The rotor of our 180 W motor needs its current-carrying cage: 30,000 a year. The four-pole field turns at 1,800 rpm; aim at 1,690 rpm loaded. Peak torque is 5 N m.

From the middle of the rotor core:
- Core: laminated, 56 mm long, with 22 closed slots that turn 15° end to end. Each runs from radius 15.3 to 28.15, 1.4 mm wide at radius 16 and 4.3 mm at 26, with round ends. The core is ground to 57.4 mm afterwards.
- Shaft: pressed in later; its 23 mm collar fills the first 4 mm beyond the drive-end face.
- Stator: the rotor slides through its 58 mm bore. Coil ends lie from 32 to 48 mm, outside radius 30.7, and need moving air.
- Shield hubs: 53 mm away at both ends.

The rotor is balanced by adding washers. We are a light-metal foundry; our furnaces run one alloy.

Closed, twisted slots cannot take ready-made bars, so the cage is die cast through the core in one shot. The alloy is A380, the one in the furnaces. Purer aluminium conducts better but would need a second furnace. At 1,690 rpm the slip is 110 / 1,800 = 6.1%, and the cage loses about 180 × 0.061 / 0.939 = 12 W.

Each bar fills its slot, about 36.5 mm². An end ring carries 1 / (2 sin(360° / 22)) = 1.8 times a bar's current. At 8.5 mm long and about 130 mm² it has 3.6 times the section, so it runs at half the bars' current density.

The rings measure 56.8 mm outside, so the grinding wheel misses them and they pass the stator. Their 25 mm bore clears the shaft collar by 1 mm. The rings taper inside and outside for release.

Six vanes on each ring, 8 mm high, stir air beneath the coil ends and stop 44.5 mm from the middle. Six 3 mm pegs between them take the balancing washers.

CAD program (FreeCAD, mm):

```python
"""Cage."""

from math import radians, tan

import FreeCAD as App
import Part
from FreeCAD import Vector

CORE_DRAFT = 3
CORE_L = 56
BARS, SKEW, BAR_IN, BAR_OUT, BAR_NARROW, BAR_WIDE = 22, 15, 16, 26, 1.4, 4.3
RING_IN, RING_OUT, RING_L, RING_TAPER, VANES, VANE_H = 12.5, 28.4, 8.5, 0.25, 6, 8

ORIGIN, AXIS = Vector(0, 0, 0), Vector(0, 0, 1)


def slope(degrees):
    return tan(radians(degrees))


def polar(shape, count, start=0):
    """Copies of a shape, evenly spaced about Z."""
    return [shape.rotated(ORIGIN, AXIS, start + i * 360 / count) for i in range(count)]


def rounded_rectangle(length, width, radius, center):
    x, y = length / 2 - radius, width / 2 - radius
    arcs = [
        Part.makeCircle(radius, center + Vector(px, py, 0), AXIS, angle, angle + 90)
        for px, py, angle in ((x, y, 0), (-x, y, 90), (-x, -y, 180), (x, -y, 270))
    ]
    edges = []
    for i, arc in enumerate(arcs):
        following = arcs[(i + 1) % 4]
        edges += [arc, Part.makeLine(arc.Vertexes[-1].Point, following.Vertexes[0].Point)]
    return Part.Wire(edges)


def boss(diameter, height, location):
    """A drafted boss that hangs below its location."""
    base = location - Vector(0, 0, height)
    return Part.makeCone(diameter / 2 + height * slope(CORE_DRAFT), diameter / 2, height, base)


def bar_section(z):
    inner, outer = BAR_NARROW / 2, BAR_WIDE / 2
    a, b = Vector(BAR_IN, -inner, z), Vector(BAR_OUT, -outer, z)
    c, d = Vector(BAR_OUT, outer, z), Vector(BAR_IN, inner, z)
    return Part.Wire([
        Part.makeLine(a, b),
        Part.Arc(b, Vector(BAR_OUT + outer, 0, z), c).toShape(),
        Part.makeLine(c, d),
        Part.Arc(d, Vector(BAR_IN - inner, 0, z), a).toShape(),
    ])


def skewed(section):
    """Sweeps a section up the core while it turns by SKEW about Z."""
    spine = Part.Wire(Part.makeLine(Vector(0, 0, -CORE_L / 2), Vector(0, 0, CORE_L / 2)))
    helix = Part.makeHelix(360 / SKEW * CORE_L, CORE_L, 1)
    helix.translate(Vector(0, 0, -CORE_L / 2))
    sweep = Part.BRepOffsetAPI.MakePipeShell(spine)
    sweep.setAuxiliarySpine(helix, True, 0)
    sweep.add(section)
    sweep.build()
    sweep.makeSolid()
    return sweep.shape()


face, top = CORE_L / 2, CORE_L / 2 + RING_L
middle = (RING_IN + RING_OUT) / 2

ring = Part.makeCone(RING_OUT, RING_OUT - RING_TAPER, RING_L, Vector(0, 0, face))
ring = ring.cut(Part.makeCone(RING_IN, RING_IN + 2 * RING_TAPER, RING_L, Vector(0, 0, face)))

inset = VANE_H * slope(CORE_DRAFT)
vane = Part.makeLoft([
    rounded_rectangle(9.5, 2.8, 1, Vector(middle, 0, top)),
    rounded_rectangle(9.5 - 2 * inset, 2.8 - 2 * inset, 1 - inset, Vector(middle, 0, top + VANE_H)),
], True, True)
peg = boss(3, 4, Vector(middle, 0, top + 4))  # pegs for balancing washers

end = ring.multiFuse(polar(vane, VANES) + polar(peg, VANES, 180 / VANES)).removeSplitter()
bars = polar(skewed(bar_section(-CORE_L / 2)), BARS)
cage = end.multiFuse([end.mirror(ORIGIN, AXIS)] + bars).removeSplitter()

result = cage
Part.show(result)
```
